- Passes a lock nut's clamping force from the inner ring of a motor's rear bearing to the hub of its brake.
- Axial gap to fill: 11 mm.
- Shaft through it: 35.01 mm across.
- Brake hub face: bore 40 with a 0.5 chamfer, outside 58, cut by a 12 mm keyway.
- Bearing face: inner ring with a 1 mm corner at its bore, and flat out to about 46. Beyond that come the seal and the outer ring, which stand still.
- Clamping force: allow 10 kN.
- Turns at up to 4,600 rpm. Uneven faces would tilt the bearing's ring.
- Dry, warm, inside the motor. 4,000 a year.

Two parallel faces exactly 11 mm apart are the whole job. The ring is turned from 11SMnPb30 tube, which cuts cleanly, and the second face is finished in its own set-up. The second face is held within 0.03 of its place. That alone would let it lean by 0.06, from 0.03 short at one edge to 0.03 long at the other, over five times the 0.011 (IT5) usual for a face that clamps a bearing ring of this bore. So the drawing also holds the two faces parallel within 0.01.

- The outside is 45, so it stays on the bearing's inner ring and off the seal.
- The bore is 35.1, and the drawing holds it to +0.1/0: a general tolerance of ±0.3 would allow 34.8, which does not go over the shaft. Within those limits it slides over the bearing seat without play that would matter for balance.
- On the hub side the contact runs from 41 to 44 across, after both chamfers. Less the keyway that is about 180 mm², so 10 kN gives 55 MPa, which this steel carries.
- The 0.5 chamfers keep burrs off the clamped faces.

It needs no key or thread, since the nut holds it by its end faces.

The model, in build123d, with the drawing's limits for the bore and the faces as comments:

```python
"""Brake spacer."""

from build123d import *

LEAD_IN = 0.5
REAR_BEARING = (35, 72, 17)  # 6207
REAR_BEARING_AT = 356
SPACER_D = 45
BRAKE_AT = 351  # its mounting face
BRAKE_FLANGE = 6
HUB_END = BRAKE_AT - BRAKE_FLANGE

with BuildPart() as spacer:
    with BuildSketch():
        Circle(SPACER_D / 2)
        Circle(REAR_BEARING[0] / 2 + 0.05, mode=Mode.SUBTRACT)  # bore 35.1 +0.1/0
    extrude(amount=REAR_BEARING_AT - HUB_END)  # +-0.03, faces parallel within 0.01
    chamfer(spacer.edges().filter_by(GeomType.CIRCLE), LEAD_IN)

result = spacer.part
```
